At the rear of a driverless vehicle two swivel castors must be tied to two upright chassis walls, each 12 mm thick.

Datum: the vehicle's centreline, and the castors' own axis line across it.

- Castors at ±330 mm, mounting faces 155 mm above ground. Each has a 110 × 135 mm plate (110 across the vehicle) with four 11 mm holes at ±40 across and ±52.5 along.
- The walls' middles are at ±262. Their lower edges can be cut to suit, between 170 and 185 mm above ground, and take M6 screws at ±22 along the vehicle.
- Each castor carries 1.9 kN, or 3.8 kN while the other hangs over a dip. Its wheel trails by 38 mm and may point outward.
- An electronics box below needs everything up to 130 mm above ground.
- Yearly need: 24.

The castors stand outboard of the walls, so each one tries to lever its mounting upward. One plate right across lets the two sides balance each other, and on a level floor the walls see mostly a straight push.

With the wheel pointing outward the lever is 330 − 262 + 38 = 106 mm, or at worst 3.8 kN × 0.106 m = 403 N m. I use 20 mm of 6061-T6, 135 mm wide. At the wall screws, with their countersinks deducted over the full depth, about 108 mm of width is left: 403,000/(108 × 20²/6) = 56 MPa.

The plate is 770 mm long and ends flush with the castor plates. It is laser cut. The castors' M10 threads go right through its 20 mm, so no nuts have to be reached from above. The four M6 wall screws enter from below and are countersunk, which keeps the underside flat.

The model, in OpenSCAD:

```openscad
// Castor bridge.

$fn = 96;
eps = 0.01;

function grid(xs, ys) = [for (x = xs, y = ys) [x, y]];
function both(value) = [-value, value];
function shifted(points, at) = [for (p = points) p + at];

CLEAR_M6 = 6.6;
WALL_T = 12;
WALL_X = 256;
CASTOR_X = 330;
CASTOR_PLATE = [110, 135];
CASTOR_HOLES = grid(both(40), both(52.5));
BRIDGE_T = 20;
BRIDGE_HOLES = grid(both(WALL_X + WALL_T / 2), both(22));

// Holes up from z = 0, open at both ends.
module drill(points, d, depth) {
    for (p = points)
        translate([p.x, p.y, -eps])
            cylinder(h = depth + 2 * eps, d = d);
}

// Screw holes with their heads in the face at z = 0 that looks down.
module countersink(points, d, clear, depth) {
    drill(points, clear, depth);
    for (p = points)
        translate([p.x, p.y, -eps])
            cylinder(h = 0.62 * d + eps, r1 = 1.12 * d + eps, r2 = d / 2);
}

// A rectangle with round corners, extruded from z0 to z1.
module slab(size, z0, z1, radius) {
    translate([0, 0, z0])
        linear_extrude(z1 - z0)
            offset(r = radius)
                square([size.x - 2 * radius, size.y - 2 * radius], center = true);
}

module castor_bridge() {
    difference() {
        slab([2 * CASTOR_X + CASTOR_PLATE.x, CASTOR_PLATE.y], 0, BRIDGE_T, 8);
        for (x = both(CASTOR_X))
            drill(shifted(CASTOR_HOLES, [x, 0]), 10, BRIDGE_T);
        countersink(BRIDGE_HOLES, 6, CLEAR_M6, BRIDGE_T);
    }
}

castor_bridge();
```
